A small gearmotor turns the valve of a hydraulic knee, and this bracket holds it in line. Take the valve's axis as datum and the top of the sleeve's seat in the valve block as zero height. The sleeve's 9 mm head stands 1.3 mm above zero. The motor's face sits at 15.7 mm, with an M7 × 0.5 nose 2.5 mm long pointing down. The block's flat back is 5.5 mm behind the axis, with M2.5 threads 7 mm to the left at -4 and -10.5 mm; a plate lies 5.2 mm in front, and a rib begins 5.5 mm to the left. The valve's stop pin turns at 3.3 mm height and must be halted in the plane of the block's back, at up to 0.085 N m. We make 400 a year.

Alignment matters more than strength here, so the bracket is milled from 7075-T6, with motor thread and locating saddle in one piece.

The saddle is a small step that rests on the block and hugs the sleeve's head with a 9.03 mm curve. It puts the motor's thread over the valve whatever play the screw holes have. Those are 2.7 mm for M2.5.

A 2.5 mm back plate lies on the block and rises to a 2.5 mm shelf, threaded through for the motor's whole nose. The shelf ends 0.4 mm short of the front plate and of the rib, so only saddle and back plate locate it.

The back plate's inner face is also the valve's open stop. The pin meets it 4.2 mm off the axis, with 85 / 4.2 = 20 N, which is little for this plate. The inside corners of its outline have 5.5 mm radii for the cutter.

CAD program (CadQuery, mm):

```python
"""Motor bracket. Its saddle sits on the block against the sleeve's head, in line with the motor's thread. Its back plate is the valve's open stop.

X points forward, Y to the left, Z up. The valve's axis stands at x = -24.5, y = -6.5, and the top of the sleeve's seat, the brief's zero height, is z = 58."""

import cadquery as cq

BLEND_R = 5.5  # inside corner of a milled outline
CYLINDER_W = 32
BLOCK_BACK = -30
BLOCK_PLATE = 3.3
BLOCK_STEP = 58
BLOCK_RIB_Y = -1
VALVE_X = -24.5
COLUMN_Y = 6.5
SLEEVE_STEPS = ((8, 3.3), (8.5, 10), (9, 15))
BRACKET_T, BRACKET_Z, BRACKET_SCREW_Y, BRACKET_SCREW_Z, SADDLE = 2.5, 71.2, 0.5, (47.5, 54), (2.5, 6.5, 1.3)
MOTOR_THREAD = 7
CYLINDER_BACK = -CYLINDER_W / 2
PLATE_X = CYLINDER_BACK - BLOCK_PLATE
BRACKET_SCREWS = [(BRACKET_SCREW_Y, z) for z in BRACKET_SCREW_Z]
BRACKET_Y, BRACKET_LEG_Y, BRACKET_FOOT, BRACKET_TIP = (-13.5, BLOCK_RIB_Y - 0.4), (-10, 4), BRACKET_SCREW_Z[0] - 4, PLATE_X - 0.4
SADDLE_D = SLEEVE_STEPS[-1][0] + 0.03


def bracket_outline():
    """From behind: y across, z up."""
    (right, left), (leg_right, leg_left), top = BRACKET_Y, BRACKET_LEG_Y, BRACKET_Z + BRACKET_T
    points = [(leg_right, BRACKET_FOOT), (leg_left, BRACKET_FOOT), (leg_left, BLOCK_STEP), (left, BRACKET_Z - 2), (left, top), (right, top), (right, BLOCK_STEP + 2), (leg_right, BLOCK_STEP - 4)]
    outline = cq.Sketch().polygon(points + points[:1]).vertices("<Y").fillet(2).reset()
    for y, z in ((left, BRACKET_Z - 2), (leg_right, BLOCK_STEP - 4)):
        outline = outline.vertices(cq.selectors.NearestToPointSelector((y, z, 0))).fillet(BLEND_R).reset()
    return outline


back = cq.Workplane("YZ", origin=(BLOCK_BACK, 0, 0))
shelf = cq.Workplane("XY", origin=(BLOCK_BACK, BRACKET_Y[0], BRACKET_Z)).box(
    BRACKET_TIP - BLOCK_BACK, BRACKET_Y[1] - BRACKET_Y[0], BRACKET_T, centered=False
)
saddle = cq.Workplane("XY", origin=(BLOCK_BACK, -COLUMN_Y, BLOCK_STEP)).box(*SADDLE, centered=(False, True, False))
sleeve = cq.Workplane("XY", origin=(VALVE_X, -COLUMN_Y, BLOCK_STEP)).circle(SADDLE_D / 2).extrude(SADDLE[2])
motor_thread = cq.Workplane("XY", origin=(VALVE_X, -COLUMN_Y, BRACKET_Z)).circle(MOTOR_THREAD / 2).extrude(BRACKET_T)
screws = back.pushPoints(BRACKET_SCREWS).circle(2.7 / 2).extrude(-BRACKET_T)

bracket = (
    back.placeSketch(bracket_outline())
    .extrude(-BRACKET_T)
    .union(shelf)
    .union(saddle)
    .cut(sleeve)
    .cut(motor_thread)
    .cut(screws)
)

result = bracket
```
